We need 3,000 air thrust pads a year, two for each dicing spindle, to keep a shaft collar from touching its plates at up to 60,000 rpm. Each pad sits in a recess 40 mm across and 2.55 mm deep, must end flush with the plate, and gets dry air at 0.55 MPa through a 2.05 mm hole in the recess floor at 16.75 mm radius. The collar is 38 mm across and runs 0.012 mm from the pad's face; the shaft beside it is up to 27 mm thick with a root radius of 0.8 mm, and the film may push on the pad with up to 260 N.

Air should reach the whole ring under the collar evenly from a single inlet. A groove 2 mm wide in the pad's back therefore serves as a reservoir and feeds 36 holes of 0.15 mm. They lie at 16.75 mm radius, midway between the 14.5 mm bore radius and the collar's 19 mm edge, so the air has equally far to go both ways.

The groove leaves a floor of 0.8 mm, which keeps the fine holes short enough to drill. As a strip held at both edges, the floor sees 0.55 × 2² / (2 × 0.8²) = 1.7 MPa. The film's gap round a hole, π × 0.15 × 0.012 = 0.0057 mm², is a third of the hole's area, so the film throttles the air and no pocket is needed.

The pad is turned from CuSn12 bronze, which tolerates a touch of the collar, and lapped on both faces. It is 2.5 mm thick, which leaves 0.05 mm for glue. The 29 mm bore clears the shaft's root radius by 0.2 mm.

The part in CadQuery (millimetres):

```python
"""Thrust pad. Its bearing face lies on z = 0; the ring groove behind it is the reservoir."""

import cadquery as cq

PLAY = 0.1
JET_D, JET_L = 0.15, 0.8  # feed holes without pockets
PAD_D = 40
PAD_BORE = 29
PAD_T = 2.5
PAD_JET_R, PAD_JETS, PAD_GROOVE_W = 16.75, 36, 2

groove = (
    cq.Workplane("XY")
    .workplane(offset=JET_L)
    .circle(PAD_JET_R + PAD_GROOVE_W / 2)
    .circle(PAD_JET_R - PAD_GROOVE_W / 2)
    .extrude(PAD_T)
)
jets = (
    cq.Workplane("XY")
    .polarArray(PAD_JET_R, 0, 360, PAD_JETS)
    .circle(JET_D / 2)
    .extrude(PAD_T)
)
pad = (
    cq.Workplane("XY")
    .circle((PAD_D - PLAY) / 2)
    .circle(PAD_BORE / 2)
    .extrude(PAD_T)
    .cut(groove)
    .cut(jets)
)

result = pad
```
